- End of a spring can that helps a robot's shoulder. It joins the can's tube to the lug by which the can hangs.
- Distances are from the lug's pin axis, along the can.
- Lug: steel plate 25 mm thick and 66 mm wide, ending square at 95 mm.
- Tube: steel, 180 mm outside, 168 mm bore, starting at 105 mm.
- The spring piston's hub comes as near as 114 mm, and the back of its disc, which reaches the tube's wall, as near as 128 mm.
- Pull along the axis: up to 10 kN, repeated at every stroke.
- With the arm upright the springs still push the piston toward this end with 3 kN. The fitter must be able to hold the piston back while he pins the can on.
- Two in each of 500 robots a year.

The can is never opened at this end, so the head is welded to tube and lug. S235 welds well and is strong enough. Inside the tube it is 14 mm thick with its spigot, and 10 kN over the lug's foot puts about 65 MPa on it if its edge is taken as hinged. The welded tube stiffens that edge and brings the stress down.

It is a turned disc, 180 mm across like the tube. A spigot of 167.6 mm, 4 mm long, centres the tube for welding and stops 5 mm short of the piston's hub. The outer corners are chamfered 1.5 mm.

Two M12 threads go right through on a 124 mm circle. Long screws in them reach the piston's disc outside its hub and hold it back, with 1.5 kN each, until the pins are in. Paint follows welding.

The part in build123d (millimetres):

```python
"""Balancer head."""

import math
from collections import namedtuple
from functools import cache
from build123d import *

X, Y, Z, O = Vector(1, 0, 0), Vector(0, 1, 0), Vector(0, 0, 1), Vector(0, 0, 0)
SIDES = (1, -1)
CUT = Mode.SUBTRACT
P9 = 0.02
LEAD = 0.8
PITCH = {3: 0.5, 4: 0.7, 5: 0.8, 6: 1, 8: 1.25, 10: 1.5, 12: 1.75, 16: 2, 20: 2.5}
KEYS = {15: (5, 5, 3), 20: (6, 6, 3.5), 22: (6, 6, 3.5), 30: (8, 5, 3.1), 35: (10, 8, 5)}
Holes = namedtuple("Holes", "spots out d depth kind through pitch", defaults=("drill", True, None))  # kind: drill, sink, tap or ream
Round = namedtuple("Round", "outside inside", defaults=((),))  # a turned piece: two lines of (radius, z)


def polar(r, degrees):
    return r * math.cos(math.radians(degrees)), r * math.sin(math.radians(degrees))


def circle_of(at, axis, pcd, angles, first=0):
    """Spots on a bolt circle about X, Y or Z: a number of them evenly spaced, or at the angles listed."""
    u, v = (Y, Z) if abs(axis.X) else (X, Z) if abs(axis.Y) else (X, Y)
    angles = [first + 360 * k / angles for k in range(angles)] if isinstance(angles, int) else angles
    return [at + u * polar(pcd / 2, a)[0] + v * polar(pcd / 2, a)[1] for a in angles]


def outline(circles, inset=0):
    """Lines and arcs round circles (x, y, radius), anticlockwise; a negative radius is a hollow."""
    rings = [(Vector(x, y), r - inset) for x, y, r in circles]
    normals = []
    for (a, ra), (b, rb) in zip(rings, rings[1:] + rings[:1]):
        angle = math.atan2((b - a).Y, (b - a).X) - math.acos((ra - rb) / (b - a).length)
        normals.append(angle)
    edges = []
    for k, (c, r) in enumerate(rings):
        on = lambda angle, c=c, r=r: c + Vector(math.cos(angle), math.sin(angle)) * r
        sweep_ = (normals[k] - normals[k - 1]) % math.tau - (math.tau if r < 0 else 0)
        if abs(r * sweep_) > 1e-6:
            edges.append(Edge.make_three_point_arc(on(normals[k - 1]), on(normals[k - 1] + sweep_ / 2), on(normals[k])))
        edges.append(Edge.make_line(on(normals[k]), on(normals[k], *rings[(k + 1) % len(rings)])))
    return Wire(edges)


def across(axis, level):
    """The sketch plane across an axis: (y, z) across X, (x, z) across Y, (x, y) across Z."""
    return Plane.YZ.offset(level) if axis == X else Plane.XZ.offset(-level) if axis == Y else Plane.XY.offset(level)


def prism(circles, axis, start, end, inset=0):
    return Solid.extrude(Face(across(axis, start) * outline(circles, inset)), axis * (end - start))


def spun(points, axis=Z, at=O):
    """A solid of revolution from its half section of (radius, height)."""
    section = Face(Wire.make_polygon([(r, 0, z) for r, z in points]))
    return Solid.revolve(Plane(at, z_dir=axis) * section, 360, Axis(at, axis))


def steps(z, *sizes, lead=LEAD, bore=False):
    """The line of a shaft or bore from z through (diameter, up to z) steps, with its outer corners chamfered."""
    s, line = -1 if bore else 1, []
    for k, (d, top) in enumerate(sizes):
        low, high = (lead if j in (-1, len(sizes)) or s * (d - sizes[j][0]) > 3 * lead else 0 for j in (k - 1, k + 1))
        line += [(d / 2 - s * low, z)] * bool(low) + [(d / 2, z + low), (d / 2, top - high)] + [(d / 2 - s * high, top)] * bool(high)
        z = top
    return line


def half_section(shape):
    inside = list(shape.inside) or [(0, shape.outside[0][1]), (0, shape.outside[-1][1])]
    return Face(Wire.make_polygon([(r, 0, z) for r, z in [*shape.outside, *inside[::-1]]]))


def tap_drill(holes):
    """Diameter and depth of the hole under a thread."""
    pitch = holes.pitch or PITCH[holes.d]
    return {8: 6.8, 12: 10.2}.get(holes.d, holes.d - pitch), holes.depth + (0 if holes.through else math.ceil(2 * pitch))


def drill(*groups):
    for h in groups:
        end = -h.depth - h.through
        line = [(h.d / 2, 1), (h.d / 2, end)]
        if h.kind == "tap" and not h.through:
            core, deep = tap_drill(h)
            line += [(core / 2, end), (core / 2, -deep)]
        add([spun([(0, 1), *line, (0, line[-1][1])], h.out, p) for p in h.spots], mode=CUT)


def key_seat(k):
    width, _, depth = KEYS[k.shaft]
    add(prism([(0, k.z + s * (k.length - width) / 2, (width - P9) / 2) for s in SIDES], X, k.shaft / 2 - depth, k.shaft), mode=CUT)


CORD, SQUEEZE, GROOVE_W = 3, 0.6, 4  # O-rings


def spigot_groove(g):
    root = g.d / 2 - CORD + SQUEEZE
    add(spun([(root, g.z - GROOVE_W / 2), (g.d, g.z - GROOVE_W / 2), (g.d, g.z + GROOVE_W / 2), (root, g.z + GROOVE_W / 2)]), mode=CUT)


def turned(shape, *holes, groove=None, keyways=()):
    with BuildPart() as piece:
        revolve(half_section(shape), Axis.Z)
        if groove:
            spigot_groove(groove)
        for k in keyways:
            key_seat(k)
        drill(*holes)
    return piece.part


CAN_D = 180
CAN_BORE = 168
CAN_TOP = 95
HEAD_T = 10
CAN_HEAD = Round(steps(CAN_TOP, (CAN_D, CAN_TOP + HEAD_T), (CAN_BORE - 0.4, CAN_TOP + HEAD_T + 4), lead=1.5))
JACK_THREADS = Holes(circle_of(Z * CAN_TOP, Z, 124, 2, 90), -Z, 12, HEAD_T + 4, "tap")  # two screws in these hold the piston while the can is fitted


@cache
def make_balancer_head():
    return turned(CAN_HEAD, JACK_THREADS)


result = make_balancer_head()
```
